- Shares one phase of a 380 V supply among five circuits in a control cabinet.
- Datum: axis of the left one of two insulators, which stand 448 apart with M6 threads in their heads. The bar lies level on them.
- Feed: a copper link meets its back at 33, held by an M6 screw that also takes a surge arrester's ring lug on the front.
- Circuits: wires with M6 ring lugs on its front, at 115, 172, 229, 286 and 343; the lugs hang 24 down from their screws. They are changed from the front; nobody can reach behind.
- Current: 64 A steady, behind an 80 A breaker; air around it up to 50 °C.
- The next phase lies parallel, 50 below, centre to centre. The other two phases' links, bare copper 15 wide, pass 23 behind the bar at 63 and 93; the one at 63 steps forward to the next bar, 15 below this one's lower edge. At least 14 of air must remain between bare metal.
- 300 a year.

Flat copper, 20 × 3, is sawn to 472, drilled and tin plated, so that the joints stay bright. No bend is needed, as insulators and link meet it in one plane.

The wires are changed from the front only, so each has a clinch nut in the bar's back. Those five holes are 8.7 wide and set the size of the bar: 11.3 × 3 = 34 mm² is left beside one. The steady 64 A makes 1.9 A/mm² there, and the breaker's full 80 A makes 2.4, which a bar in warm air carries easily.

The insulators and the link have threads of their own, so the bar has plain holes of 6.6 at 0, 33 and 448. It ends 12 beyond the outer holes.

At 20 wide, 30 of air remains between it and a like bar below, and 16 under the lugs. The least is 15, over the step of the link at 63, so the bar can't grow wider downward by more than 1.

The model, in build123d:

```python
"""Busbar L1. x = 0 lies 298 to the right of the left insulator's axis, the brief's datum; y is up, and the bar's back lies on z = 0."""

import math
from build123d import *

CLEAR = {4: 4.5, 5: 5.5, 6: 6.6, 12: 14}
CLINCH = {4: (5.4, 7.9, 2), 5: (6.4, 8.7, 2), 6: (8.7, 11, 4)}  # clinch nuts: hole, body, height
CLINCH_HOLE = CLINCH[6][0]


def row(count, pitch, middle=0):
    return [middle + (k - (count - 1) / 2) * pitch for k in range(count)]


def along_x(places):
    return [(x, 0) for x in places]


MAIN_X = -235
MAIN_POLE = 30
BUS_Z = row(3, -50, 1640)
BUS_W = 20
BAR_T = 3
BUS_END = 12
INSULATOR_X = (-298, 150)
BUS_SPAN = INSULATOR_X[0] - BUS_END, INSULATOR_X[1] + BUS_END
LINK_X = row(3, MAIN_POLE, MAIN_X)
POLE = 18
*BRANCH_X, FUSE_X = row(5, 57, -51)  # drive 1, bypass 1, drive 2, bypass 2; control
TAPS = [(x, z) for middle in (*BRANCH_X, FUSE_X) for x, z in zip(row(3, POLE, middle), BUS_Z)]


def block(x0, x1, y0, y1, z0, z1, mode=Mode.ADD):
    with Locations(((x0 + x1) / 2, (y0 + y1) / 2, (z0 + z1) / 2)):
        Box(abs(x1 - x0), abs(y1 - y0), abs(z1 - z0), mode=mode)


def prism(sketch, start, end, plane=Plane.XY, mode=Mode.ADD, taper=0):
    """Extrudes a sketch along the plane's normal, from start to end."""
    extrude(plane.offset(start) * sketch, abs(end - start), dir=plane.z_dir * math.copysign(1, end - start), taper=taper, mode=mode)


def bosses(d, start, end, at=((0, 0),), plane=Plane.XY, mode=Mode.ADD):
    with BuildSketch() as s:
        with Locations(*at):
            Circle(d / 2)
    prism(s.sketch, start, end, plane, mode)


def holes(*sizes, **words):
    bosses(*sizes, **words, mode=Mode.SUBTRACT)


def busbar_holes(phase):
    """Bolt holes at the insulators and the link, clinch nuts at the taps."""
    return {CLEAR[6]: along_x((*INSULATOR_X, LINK_X[phase])), CLINCH_HOLE: along_x(x for x, z in TAPS if z == BUS_Z[phase])}


phase = 0

with BuildPart() as p:
    block(*BUS_SPAN, -BUS_W / 2, BUS_W / 2, 0, BAR_T)
    for d, places in busbar_holes(phase).items():
        holes(d, 0, BAR_T, places)

result = p.part
```
